- End washer of a pivot shaft. It holds two taper roller bearings, spacers and a link's tip together along the shaft.
- Shaft: 45 mm, with three M6 threads in its end on a 26 mm circle.
- The bearing's inner ring stands 1 mm proud of the shaft's end, and its face is flat from 45 to 53 mm across.
- A cover leaves a space 67 mm across and 12 mm deep, measured from that face; the screw heads need 6 mm of it.
- Clamp force 9 kN in all; side thrust on the pivot is about 2 kN.
- Greased, closed room.
- Yearly need: 400.

The screws pull at 13 mm radius and the bearing pushes back at about 24 mm, so this washer works as a small plate in bending.

It is a plain C45 disc, 52 mm across and 5 mm thick, turned from bar, with three 6.6 mm holes. Its edges have 0.5 mm chamfers, so its rim bears on the ring's face from 45 to 51 mm. With M6 heads on top it takes 11 of the 12 mm available.

At 9 kN, a cut across the disc carries 4500 × 0.64 × 11 = 32 N·m. Over 45 mm of width that gives about 170 MPa, which C45 bears. M6 screws of class 12.9 could pull about five times as hard and would bend the disc. They are therefore tightened to 3 kN each and secured with thread lock.

CAD program (build123d, mm):

```python
"""Wrist washer."""

import math
from collections import namedtuple
from build123d import *

Holes = namedtuple("Holes", "at way d depth kind through counter sink fine passage", defaults=("drill", False, None, 0, 0, 0))
Seat = namedtuple("Seat", "at way d depth lead", defaults=(1,))
Slot = namedtuple("Slot", "start end way")
Rim = namedtuple("Rim", "at past", defaults=(0.4,))
EDGE = 0.5  # the chamfer on turned edges, on rims and at the mouths of open holes
ZERO_KEY, ZERO_DEPTH = 8, 4
UP = (0, 0, 1)
DOWN = (0, 0, -1)
FAR = (0, 1, 0)
REAR = (1, 0, 0)
PITCH = {3: 0.5, 4: 0.7, 5: 0.8, 6: 1, 8: 1.25, 10: 1.5, 12: 1.75, 16: 2}
CORE = {3: 2.5, 4: 3.3, 5: 4.2, 6: 5, 8: 6.8, 10: 8.5, 12: 10.2, 16: 14}
CLEAR = {3: 3.4, 4: 4.5, 5: 5.5, 6: 6.6, 8: 9, 10: 11, 12: 13.5, 16: 17.5}


def polar(r, angle, centre=(0, 0)):
    return centre[0] + r * math.cos(math.radians(angle)), centre[1] + r * math.sin(math.radians(angle))


def circle(r, count, start=0, centre=(0, 0)):
    return [polar(r, start + 360 * k / count, centre) for k in range(count)]


def at_z(z, points):
    return [(x, y, z) for x, y in points]


FLANGE_DROP = 190


def facing(at, way):
    """A place whose z runs along way."""
    return Location(Plane(at, x_dir=(0, 1, 0) if abs(way[0]) > 1e-9 and abs(way[1]) < 1e-9 else (1, 0, 0) if abs(way[0]) < 1e-9 else (0, 0, 1), z_dir=way))


Reducer = namedtuple("Reducer", "name ratio rated d pilot hub bore length face seat case_screws hub_screws sun kg dowel", defaults=((10, 20),))
J1_GEAR = Reducer("hollow cycloidal reducer RV-320C, ratio 35.61, 3136 N m", 35.61, 3136, 440, 380, 300, 138, 123, 37, 65, (12, 24, 205), (16, 18, 120), 128, 79.5)
J4_GEAR = Reducer("cycloidal reducer RV-42N, ratio 41, 412 N m", 41, 412, 159, 130, 112, 42, 66, 20, 41, (6, 16, 72.5), (10, 6, 44), 34, 6.3, (6, 16))
DOWEL_OUT = 6
Motor = namedtuple("Motor", "name frame flat length cap spigot thread circle shaft out key rated peak kg")
MOTOR_44 = Motor("AC servo motor 180 mm, 400 V, 4.4 kW, 28 N m, with 24 V brake 44 N m, thermal protector, absolute encoder and shaft seal", 180, 92, 208, 100, 114.3, 12, 200, 35, 79, (10, 8, 56), 28, 71, 23)
Bearing = namedtuple("Bearing", "name bore d width cup grams")
ROD_BEARING = Bearing("taper roller bearing 32006", 30, 55, 17, 13, 170)
WRIST_BEARING = Bearing("taper roller bearing 32009", 45, 75, 20, 15.5, 340)
ELBOW_BEARING = Bearing("taper roller bearing 32010", 50, 80, 20, 15.5, 370)
ROD_SEAL, WRIST_SEAL, ELBOW_SEAL, TUBE_SEAL = (45, 62, 7), (55, 70, 8), (60, 85, 8), (80, 100, 10)
GEAR_BEARING = (100, 125, 13)
PINION_BEARING = (50, 90, 20)
GEAR_FLOAT = 0.5


def hub_holes(gear, centre=(0, 0)):
    _, count, r = gear.hub_screws
    return circle(r, count, 180 / count if gear is J1_GEAR else 0, centre)


def hub_dowel(gear, centre=(0, 0)):
    _, count, r = gear.hub_screws
    return [polar(r, 0 if gear is J1_GEAR else 180 / count, centre)]


def dowel_hole(gear, at, way):
    return Holes(at, way, gear.dowel[0], gear.dowel[1] - DOWEL_OUT, "ream")


EYE_GAP = 2
SEAL_ROOM = 10
HUB_SHOULDER = 10
SHIM = 1
PIN_SEAT = 28
PIN_SCREW = 10
PIN_HEAD = (40, 6)
ELBOW_WASHER = (60, 12)
WRIST_WASHER = (52, 5)
WRIST_END_SCREWS = circle(13, 3)
Cap = namedtuple("Cap", "d thick bearing recess thread r")
ROD_CAP, ELBOW_CAP, WRIST_CAP, CAP_SPIGOT = Cap(92, 8, ROD_BEARING, 3, 6, 36), Cap(128, 14, ELBOW_BEARING, 11, 8, 52), Cap(112, 10, WRIST_BEARING, 4, 8, 47), 7
Eye = namedtuple("Eye", "outer bore threads seal inner")


def cap_holes(cap, centre=(0, 0)):
    return circle(cap.r, 6, 30, centre)


DECK_UNDER = 205
J1_FACE = 231
TUBE_D, TUBE_BORE, TUBE_SPIGOT, TUBE_TOP = 80, 70, 78, 415
TUBE_CONE, SPACER_CONE = (75.5, 6), (51.3, 6)  # small end and length of the cones that lead a seal's lip onto its track
MODULE, PINION_TEETH, GEAR_TEETH, GEAR_Z = 2.5, 26, 115, (360, 382)
J1_MOTOR_Z = 495
GEAR_ROOM_TOP = 388
CROWN_TOP = 421
PINION_SEAT = 392
SLEEVE_UNDER = 386
SLEEVE_FLANGE = (148, 5)
SLEEVE_TRUMPET = 18
SLEEVE_SCREWS = [polar(65, a) for a in (225, 270)]
SLEEVE_TOP, SLEEVE_LIP, INSERT = CROWN_TOP + SLEEVE_FLANGE[1], 2, (58, 12)
INSERT_FROM = SLEEVE_UNDER + SLEEVE_LIP
GAS_GAP = 54
GAS_PIN_D = 40
GAS_PIN_LENGTH = 145
GAS_RING = 40
EYE_SPACER = (48, (GAS_GAP - GAS_RING) / 2 - SHIM)
GAS_FLANGE = (86, 10)
GAS_SCREW_R = 32
STRIKER, STRIKER_COLLAR = (32, 52), (36, 26)
STUB_FLANGE = (120, 16)
STUB_SCREWS = circle(47, 8, 22.5)
TIP_HALF = 50
FORK_OUT = 104
J4_FACE = -154
FLANGE_D, FLANGE_WAIST, FLANGE_LIP, FLANGE_BORE, FLANGE_CIRCLE = 160, 144, 9, 80, 125  # ISO 9409-1-125-6-M10


def rounded(*points):
    """A closed outline through corners (u, v) or (u, v, radius)."""
    ends = []
    for k, p in enumerate(points):
        here, before, after = Vector(*p[:2]), Vector(*points[k - 1][:2]), Vector(*points[(k + 1) % len(points)][:2])
        a, b = (before - here).normalized(), (after - here).normalized()
        half, r = math.acos(max(-1, min(1, a.dot(b)))) / 2, p[2] if len(p) > 2 else 0
        run = r / math.tan(half)
        ends.append((here + a * run, here + (a + b).normalized() * (r / math.sin(half) - r), here + b * run) if r else (here,))
    edges = []
    for end, following in zip(ends, ends[1:] + ends[:1]):
        if len(end) == 3:
            edges.append(Edge.make_three_point_arc(*end))
        edges.append(Edge.make_line(end[-1], following[0]))
    return Wire(edges)


def outline(*points):
    face = Face(rounded(*points))
    return face if face.normal_at().Z > 0 else Face(rounded(*points[::-1]))


def turned(*profile):
    """A profile of (radius, z) corners revolved about z."""
    with BuildPart() as part:
        revolve(Plane.XZ * outline(*profile), Axis.Z)
    return part.part.solid()


def core(holes):
    return holes.d - holes.fine if holes.fine else CORE[holes.d]


def drill_depth(holes):
    """How far a hole's full diameter goes: blind threads and reamed holes are drilled deeper."""
    return holes.passage or holes.depth + (0 if holes.through or holes.kind == "drill" else 3 * PITCH[holes.d] if holes.kind == "tap" else 2)


def cutter(feature):
    """What one hole or seat takes away, along +z from its mouth."""
    r, depth = feature.d / 2, feature.depth
    if isinstance(feature, Seat):
        mouth = [(r + feature.lead, 0), (r, feature.lead)] if feature.lead else [(r, 0)]
        return turned((0, 0), *mouth, (r, depth), (0, depth))
    wide = feature.counter[0] / 2 if feature.counter else r
    mouth = [(feature.sink / 2 + 1, -1), (wide, feature.sink / 2 - wide)] if feature.sink else [(wide, -1)]
    if feature.counter:
        mouth += [(wide, feature.counter[1]), (r, feature.counter[1])]
    if feature.through:
        return turned((0, -1), *mouth, (r, depth + 1), (0, depth + 1))
    small = core(feature) / 2 if feature.kind == "tap" else r - 0.1 if feature.kind == "ream" and r < 13 else r
    rest = [(r, depth), (small, depth), (small, drill_depth(feature))] if small < r else [(r, drill_depth(feature))]
    return turned((0, -1), *mouth, *rest, (0, drill_depth(feature) + small * math.tan(math.radians(20 if r < 13 else 31))))


def slot_cutter(slot):
    start, end, way = map(Vector, slot)
    with BuildPart() as part:
        with BuildSketch(Plane((start + end) / 2 - way, x_dir=end - start, z_dir=way)):
            SlotCenterToCenter((end - start).length, ZERO_KEY)
        extrude(amount=ZERO_DEPTH + 1)
    return part.part


def features(table):
    return [f for entry in table.values() for f in (entry if isinstance(entry, (list, Eye)) else [entry])]


def rim_face(blank, rim):
    return next(face for face in blank.faces().filter_by(GeomType.PLANE) if face.is_inside(rim.at, 0.01))


def rim_cutter(face, past):
    """What a chamfer takes from round a flat face; it runs out past the face's outline."""
    out, edges = face.normal_at(), face.outer_wire().edges()
    if len(edges) == 1:
        r = edges[0].radius
        return facing(edges[0].arc_center, tuple(-out)) * turned((r - 2 * EDGE, -EDGE), (r + past, -EDGE), (r + past, EDGE + past))
    foot = Pos(out * -(EDGE + past)) * Face(face.outer_wire().offset_2d(past, Kind.INTERSECTION))
    foot = foot if foot.normal_at().dot(out) > 0 else -foot
    with BuildPart() as part:
        extrude(foot, 1.5)
        extrude(foot, 1.5, taper=45, mode=Mode.SUBTRACT)
    return part.part


def machined(blank, table):
    """The blank with the rims, seats, holes and slots of its table."""
    tools = [(f, rim_cutter(rim_face(blank, f), f.past) if isinstance(f, Rim) else slot_cutter(f) if isinstance(f, Slot) else cutter(f)) for f in features(table)]
    with BuildPart() as part:
        add(blank, clean=False)
        add([tool for f, tool in tools if isinstance(f, Rim)], clean=False, mode=Mode.SUBTRACT)
        add([facing(f.at, f.way) * tool for f, tool in tools if isinstance(f, Seat)], clean=False, mode=Mode.SUBTRACT)
        add([facing(at, f.way) * tool for f, tool in tools if isinstance(f, Holes) for at in f.at], clean=False, mode=Mode.SUBTRACT)
        add([tool for f, tool in tools if isinstance(f, Slot)], clean=False, mode=Mode.SUBTRACT)
    return part.part


PIN_PLAY, PILOT_PLAY, PRESS = 0.02, 0.04, 0.08


def stepped(bore, *steps, start=0, edge=EDGE):
    """The profile of a shaft: (diameter, length) steps from z = start, outer corners chamfered."""
    points, z = [], start
    for k, (d, length) in enumerate(steps):
        before, after = steps[k - 1][0] if k else 0, steps[k + 1][0] if k + 1 < len(steps) else 0
        points += [(max(d / 2 - edge, before / 2), z), (d / 2, z + edge)] if before < d else [(d / 2, z)]
        z += length
        points += [(d / 2, z - edge), (max(d / 2 - edge, after / 2), z)] if after < d else [(d / 2, z)]
    return list(dict.fromkeys(points)), [(bore / 2, z), (bore / 2, start)]


def led_in(profile, cone):
    """A seal's track, with a cone in place of the chamfer at its last end."""
    (*outside, (r, _), (_, end)), inside = profile
    return [*outside, (r, end - cone[1]), (cone[0] / 2, end)], inside


def rod_pin_profile():
    return stepped(CLEAR[PIN_SCREW], (ROD_BEARING.bore - PIN_PLAY, PIN_SEAT - 1 + ROD_END), PIN_HEAD, start=1 - PIN_SEAT)


def stub_profile():
    b = ELBOW_BEARING
    return stepped(0, (STUB_FLANGE[0] - 2 * PILOT_PLAY, STUB_FLANGE[1]), (ELBOW_SEAL[0], 1 + EYE_GAP + SEAL_ROOM), (b.bore - PIN_PLAY, 2 * b.width + HUB_SHOULDER - 1), start=-STUB_FLANGE[1] - 1)


def cap_profile(cap):
    outside, _ = stepped(0, (cap.bearing.d - 0.15, CAP_SPIGOT), (cap.d, cap.thick), start=-CAP_SPIGOT)
    room = cap.bearing.d / 2 - 4
    return outside, [(0, cap.thick), (0, cap.recess), (room, cap.recess), (room, -CAP_SPIGOT)]


def flange_profile():
    top, hub, bore = FLANGE_DROP + J4_FACE, J4_GEAR.hub / 2 + PIN_PLAY, FLANGE_BORE / 2
    outside, _ = stepped(0, (FLANGE_D, FLANGE_LIP), (FLANGE_WAIST, top + 4 - FLANGE_LIP), edge=1)
    return outside, [(hub + EDGE, top + 4), (hub, top + 4 - EDGE), (hub, top), (0, top), (0, 10), (bore, 10), (bore, 1), (bore + 1, 0)]


def centre_gear_profile():
    low, high = GEAR_Z
    outside, _ = stepped(0, (MODULE * (GEAR_TEETH + 2), high - low), (GEAR_BEARING[0] + 6, GEAR_ROOM_TOP - GEAR_FLOAT - high), (GEAR_BEARING[0] + PIN_PLAY, GEAR_BEARING[2]), start=low)
    return outside, [(SUN_BORE / 2, outside[-1][1]), (SUN_BORE / 2, SUN_TOP), (SUN_FLANGE / 2 + PIN_PLAY, SUN_TOP), (SUN_FLANGE / 2 + PIN_PLAY, low + EDGE), (SUN_FLANGE / 2 + PIN_PLAY + EDGE, low)]


def sleeve_profile():
    r, lip = INSERT[0] / 2, INSERT[0] / 2 - SLEEVE_LIP
    outside, _ = stepped(0, (TUBE_BORE - 2, TUBE_TOP + 1 - SLEEVE_UNDER), (TUBE_SEAL[1] - 0.1, CROWN_TOP - TUBE_TOP - 1), SLEEVE_FLANGE, start=SLEEVE_UNDER)
    return outside, [(r, SLEEVE_TOP, SLEEVE_TRUMPET), (r, INSERT_FROM), (lip, INSERT_FROM), (lip, SLEEVE_UNDER)]


def pinion_profile():
    journal, hub, end = PINION_BEARING[0] + PIN_PLAY, PINION_BEARING[0] / 2 - 0.5, PINION_SEAT + PINION_BEARING[2]
    outside, _ = stepped(0, (MODULE * (PINION_TEETH + 2), PINION_Z[1] - PINION_Z[0]), (PINION_SHOULDER, PINION_SEAT - PINION_Z[1]), (journal, PINION_BEARING[2]), start=PINION_Z[0])
    outside = [*outside[:-2], (journal / 2, end), (hub, end + 3), (hub, PINION_Z[2] - EDGE), (hub - EDGE, PINION_Z[2])]
    r = MOTOR_44.shaft / 2 + 0.01
    return outside, [(r + EDGE, PINION_Z[2]), (r, PINION_Z[2] - EDGE), (r, PINION_Z[0])]


SUN_BORE, SUN_FLANGE, SUN_TOP, SUN_SCREWS = 86, 176, 368, circle(75, 6)
PINION_Z = (GEAR_Z[0] - 1, GEAR_Z[1] + 2, J1_MOTOR_Z - 6)
PINION_SHOULDER = 57
PINION_WASHER = (50, 6)
SHOULDER_Z = EYE_GAP + SEAL_ROOM
ROD_END, ELBOW_END = (SHOULDER_Z + 2 * b.width + HUB_SHOULDER for b in (ROD_BEARING, ELBOW_BEARING))
WRIST_END = FORK_OUT - CAP_SPIGOT - SHIM
WRIST_SPACER = WRIST_END - WRIST_BEARING.width - TIP_HALF
PROFILES = {
    "rod pin": rod_pin_profile(),
    "rod spacer": stepped(ROD_BEARING.bore + 0.2, (38, HUB_SHOULDER - SHIM), edge=0.3),
    "rod seal ring": stepped(ROD_BEARING.bore + 0.05, (ROD_SEAL[0], SHOULDER_Z)),
    "rod cap": cap_profile(ROD_CAP),
    "elbow stub": stub_profile(),
    "elbow spacer": stepped(ELBOW_BEARING.bore + 0.2, (58, HUB_SHOULDER - SHIM), edge=0.3),
    "elbow washer": stepped(CLEAR[12], ELBOW_WASHER),
    "elbow cap": cap_profile(ELBOW_CAP),
    "wrist shaft": stepped(0, (WRIST_BEARING.bore - PIN_PLAY, 2 * WRIST_END - 1), WRIST_WASHER, start=1 - WRIST_END),
    "wrist washer": stepped(0, WRIST_WASHER),
    "pinion washer": stepped(CLEAR[12], PINION_WASHER, (MOTOR_44.shaft - 0.2, 10)),
    "wrist spacer": led_in(stepped(WRIST_BEARING.bore + 0.1, (WRIST_SEAL[0], WRIST_SPACER)), SPACER_CONE),
    "wrist cap": cap_profile(WRIST_CAP),
    "gas spring pin": stepped(0, GAS_FLANGE, (GAS_PIN_D - PIN_PLAY, GAS_PIN_LENGTH), start=-GAS_FLANGE[1], edge=1),
    "eye spacer": stepped(GAS_PIN_D + 0.1, EYE_SPACER),
    "striker pin": stepped(0, (STRIKER[0] - PILOT_PLAY, STRIKER[1]), STRIKER_COLLAR, start=-STRIKER[1]),
    "cable tube": led_in(stepped(TUBE_BORE, (TUBE_SPIGOT + PRESS, J1_FACE - DECK_UNDER), (TUBE_D, TUBE_TOP - J1_FACE), start=DECK_UNDER), TUBE_CONE),
    "cable sleeve": sleeve_profile(),
    "tool flange": flange_profile(),
    "centre gear": centre_gear_profile(),
    "pinion": pinion_profile(),
}


def cap_table(cap):
    return {"screws": Holes(at_z(cap.thick, cap_holes(cap)), DOWN, CLEAR[cap.thread], cap.thick, through=True)}


STUB_END = PROFILES["elbow stub"][0][-1][1]
FLANGE_TOP = FLANGE_DROP + J4_FACE
MARK_FLAT = -70
MARK_Z = FLANGE_TOP - 3
MARK_SCREWS = (-10, 10)
DRILLED = {
    "rod cap": cap_table(ROD_CAP),
    "elbow cap": cap_table(ELBOW_CAP),
    "wrist cap": cap_table(WRIST_CAP),
    "elbow stub": {"screws": Holes(at_z(-1, STUB_SCREWS), DOWN, CLEAR[8], STUB_FLANGE[1], through=True, counter=(14, 9)), "end": Holes([(0, 0, STUB_END)], DOWN, 12, 28, "tap")},
    "gas spring pin": {
        "screws": Holes(at_z(-GAS_FLANGE[1], circle(GAS_SCREW_R, 4)), UP, CLEAR[6], GAS_FLANGE[1], through=True),
        "jacking threads": Holes(at_z(-GAS_FLANGE[1], circle(GAS_SCREW_R, 2, -45)), UP, 6, GAS_FLANGE[1], "tap", True),
    },
    "tool flange": {
        "screws": Holes(at_z(0, hub_holes(J4_GEAR)), UP, CLEAR[10], FLANGE_TOP, through=True, counter=(17, 19)),
        "tool threads": Holes(at_z(0, circle(FLANGE_CIRCLE / 2, 6, 30)), UP, 10, 15, "tap"),
        "tool dowel": Holes(at_z(0, [(FLANGE_CIRCLE / 2, 0)]), UP, 10, 12, "ream"),
        "grease": Holes([(0, -FLANGE_WAIST / 2, FLANGE_TOP - 7)], FAR, 5, FLANGE_WAIST / 2 - 10),
        "plug": Holes([(0, -FLANGE_WAIST / 2, FLANGE_TOP - 7)], FAR, 6, 10, "tap"),
        "grease mouth": Holes([(0, -16, FLANGE_TOP)], DOWN, 5, 6),
        "reducer dowel": dowel_hole(J4_GEAR, at_z(FLANGE_TOP, hub_dowel(J4_GEAR)), DOWN),
        "zero plate": Holes([(MARK_FLAT, y, MARK_Z) for y in MARK_SCREWS], REAR, 3, 8, "tap"),
    },
    "centre gear": {"screws": Holes(at_z(GEAR_Z[1], SUN_SCREWS), DOWN, CLEAR[8], GEAR_Z[1] - SUN_TOP, through=True, counter=(14, 9))},
    "cable sleeve": {"screws": Holes(at_z(SLEEVE_TOP, SLEEVE_SCREWS), DOWN, CLEAR[6], SLEEVE_FLANGE[1], through=True)},
    "wrist shaft": {"end": Holes(at_z(1 - WRIST_END, WRIST_END_SCREWS), UP, 6, 17, "tap")},
    "wrist washer": {"screws": Holes(at_z(WRIST_WASHER[1], WRIST_END_SCREWS), DOWN, CLEAR[6], WRIST_WASHER[1], through=True)},
}
name = "wrist washer"

outside, inside = PROFILES[name]
with BuildPart() as part:
    with BuildSketch(Plane.XZ):
        add(outline(*outside, *inside))
    revolve(axis=Axis.Z)

result = machined(part.part, DRILLED[name]) if name in DRILLED else part.part
```
